A glass manipulator's mast runs forward along the chassis floor as two upright plates. They need joining so that they resist twist.

- Measure from the floor's top face and from the rear face of the cross rib at the front end.
- The side plates are 15.9 mm thick, stand 102 mm apart and are 160 mm high. Other equipment sits on their top edges.
- A cylinder's foot pin crosses between them 719 mm behind the rib and 90 mm above the floor. The cylinder's eye has a radius of 40 mm and must swing freely.
- Twist from a pane held off to one side: about 5.6 kN·m.
- The part is joined to both side plates, the rib and the floor, which is 7.94 mm thick.
- 150 a year.

Two upright plates on a floor form an open channel, which twists easily. A lid between them makes a closed box of about 118 × 154 mm. At 5.6 kN·m its shear flow is 5.6e6 / (2 × 18,170) = 154 N/mm, only 19 MPa in 7.94 mm plate.

The lid cannot run straight back, because the cylinder's foot is in the way. I turn it down at 45°, starting 579 mm behind the rib, so that it passes under the eye with about 14 mm to spare and lands on the floor. That closes the box's rear end with the same piece. One laser-cut S355 strip with a single fold, 20 mm inside radius, saves a seam across the corner.

The top face lies 6 mm below the side plates' edges, which leaves a ledge for the weld and keeps the bead clear of whatever sits on top.

CAD program (OpenSCAD, mm):

```openscad
// Spine web.
//
// With the floor it closes the spine to a box, which carries the boom's roll moment to the axle.
//
// Drawn from the side: x runs forward, y up and z across, from one side plate to the other.
// The rib's rear face lies at x = -541 and the floor's top face at y = 159.94.

$fn = 96;

T8 = 7.94;
FLOOR_Z = 152;
DECK = FLOOR_Z + T8;
RIB_X = -541;  // the cross rib's rear face
SPINE_TOP = 320;  // the mast's sides run on to that rib as a spine, which bears 23 kN m at the lift cylinder's foot
// where its web turns down under that foot, how steeply, and the inside radius
SPINE_RAMP_X = -1120;
SPINE_RAMP = 45;
SPINE_BEND = 20;
MAST_GAP = 51;
WEB_INSET = 6;

top = SPINE_TOP - WEB_INSET;
toe = DECK + T8 * cos(SPINE_RAMP);

function polar(radius, degrees, centre = [0, 0]) =
    centre + radius * [cos(degrees), sin(degrees)];

function arc(radius, from, to, centre) =
    let (steps = ceil($fn * abs(to - from) / 360))
    [for (i = [0 : steps]) polar(radius, from + (to - from) * i / steps, centre)];

// Section of the sheet: level from the rib, then down the ramp to the floor.
module web_section() {
    outer = SPINE_BEND + T8;
    centre = [SPINE_RAMP_X + outer * tan(SPINE_RAMP / 2), top - outer];
    foot = [SPINE_RAMP_X - (top - toe) / tan(SPINE_RAMP), toe];

    polygon(concat(
        [[RIB_X, top]],
        arc(outer, 90, 90 + SPINE_RAMP, centre),
        [foot, polar(T8, SPINE_RAMP - 90, foot)],
        arc(SPINE_BEND, 90 + SPINE_RAMP, 90, centre),
        [[RIB_X, top - T8]]
    ));
}

module spine_web() {
    linear_extrude(height = 2 * MAST_GAP)
        web_section();
}

spine_web();
```
